- Spindle that sets the gas flow of one welding line by hand; 20,000 a year.
- Datum: a sharp-edged 4.5 mm hole in brass, z = 0, with the spindle running out along +z.
- Gland round it: 7.5 mm bore from z = 2.5 to 12.2, then M6x0.5 thread to z = 20.7. The spindle goes in from the bore side.
- Seal to outside: a 5 x 1.5 O-ring in that bore.
- Knob: pressed on from z = 22, with a bore of 5.1 mm, 15.4 deep.
- About one turn should give 30 L/min of argon from 3 bar, roughly 1 mm² of opening. It must shut off fully, and must not screw out.
- Hand torque: up to 2 N m.

One turn of the given thread lifts the spindle 0.5 mm, so the cone's angle sets how fine the control is. At 8° a side, that lift opens 0.5 × sin 8° × π × 4.5 = 1 mm². At 30° it would open 3.5 mm², and full flow would come in under a third of a turn.

Behind the cone is a 7.4 mm piston, 6 mm long. Its 5.1 mm groove leaves the O-ring 1.2 mm of space, a 20% squeeze. The piston is also the stop: it meets the gland's thread after 1.5 mm, three turns out. A 5.3 mm relief behind it lets the thread run that far.

The spindle is turned from C360 brass. Its knob seat is 5.18 mm across and 15 mm long, to be knurled up to about 5.4, which still passes the gland's thread. At 2 N m this section sees 16T/(πd³) = 73 MPa of shear.

CAD program (FreeCAD, mm):

```python
"""Needle. z = 0 where the cone meets its seat."""

import FreeCAD as App
import Part
from FreeCAD import Vector
from math import radians, tan

M6F_D, M6F_PITCH = 6, 0.5
EDGE = 0.3
RELIEF_W = 1.1
GLAND_SPOT_Y = 13.2
NEEDLE_SEAT_D = 4.5
NEEDLE_SEAT_Y = 5.5
SQUEEZED = 1.2
GROOVE_W = 2
GLAND_WASHER_T = 1.5
GLAND_BORE = 7.5
GLAND_STOP = 3
NEEDLE_TIP, NEEDLE_TAPER, NEEDLE_NECK_D, PISTON_D, PISTON_L = 1.2, 8, 5, 7.4, 6  # one turn passes 32 L/min, three clear the seat
KNURL_D, KNURL_L, TURNS = 5.18, 15, 3  # knurling raises it to about 5.4, which still passes the gland's thread
KNOB_Y = 21.5
KNOB_HUB_Z = 6
GLAND_Y = GLAND_SPOT_Y + GLAND_WASHER_T
PISTON_END = GLAND_Y + GLAND_STOP - TURNS * M6F_PITCH - NEEDLE_SEAT_Y
NEEDLE_RING_Z = PISTON_END - PISTON_L / 2
NEEDLE_GROOVE = (GLAND_BORE - 2 * SQUEEZED, NEEDLE_RING_Z - GROOVE_W / 2, NEEDLE_RING_Z + GROOVE_W / 2)
KNURL_Z = KNOB_Y + KNOB_HUB_Z - NEEDLE_SEAT_Y


def root(d, pitch):
    """Diameter of a male thread's relief or plain end."""
    return round(d - 1.4 * pitch, 1)


def taper(length, angle):
    """What a diameter changes by over a drafted length."""
    return 2 * length * tan(radians(angle))


tip, cone = NEEDLE_SEAT_D - taper(NEEDLE_TIP, NEEDLE_TAPER), (NEEDLE_NECK_D - NEEDLE_SEAT_D) / taper(1, NEEDLE_TAPER)
piston_start = PISTON_END - PISTON_L
groove_d, groove_z0, groove_z1 = NEEDLE_GROOVE
relief_d = root(M6F_D, M6F_PITCH)
end = KNURL_Z + KNURL_L

# half section: (radius, z)
profile = [
    (0, -NEEDLE_TIP),
    (tip / 2, -NEEDLE_TIP),
    (NEEDLE_NECK_D / 2, cone),
    (NEEDLE_NECK_D / 2, piston_start),
    (PISTON_D / 2 - EDGE, piston_start),
    (PISTON_D / 2, piston_start + EDGE),
    (PISTON_D / 2, groove_z0),
    (groove_d / 2, groove_z0),
    (groove_d / 2, groove_z1),
    (PISTON_D / 2, groove_z1),
    (PISTON_D / 2, PISTON_END),
    (relief_d / 2, PISTON_END),  # relief: the piston runs right up to the gland
    (relief_d / 2, PISTON_END + RELIEF_W),
    (M6F_D / 2, PISTON_END + RELIEF_W),
    (M6F_D / 2, KNURL_Z - EDGE),
    (KNURL_D / 2, KNURL_Z),
    (KNURL_D / 2, end - EDGE),
    (KNURL_D / 2 - EDGE, end),
    (0, end),
]

wire = Part.makePolygon([Vector(r, 0, z) for r, z in profile + profile[:1]])
needle = Part.Face(wire).revolve(Vector(0, 0, 0), Vector(0, 0, 1), 360)
tip_edge = min(needle.Edges, key=lambda e: e.BoundBox.ZMax)
result = needle.makeChamfer(EDGE, [tip_edge])
Part.show(result)
```
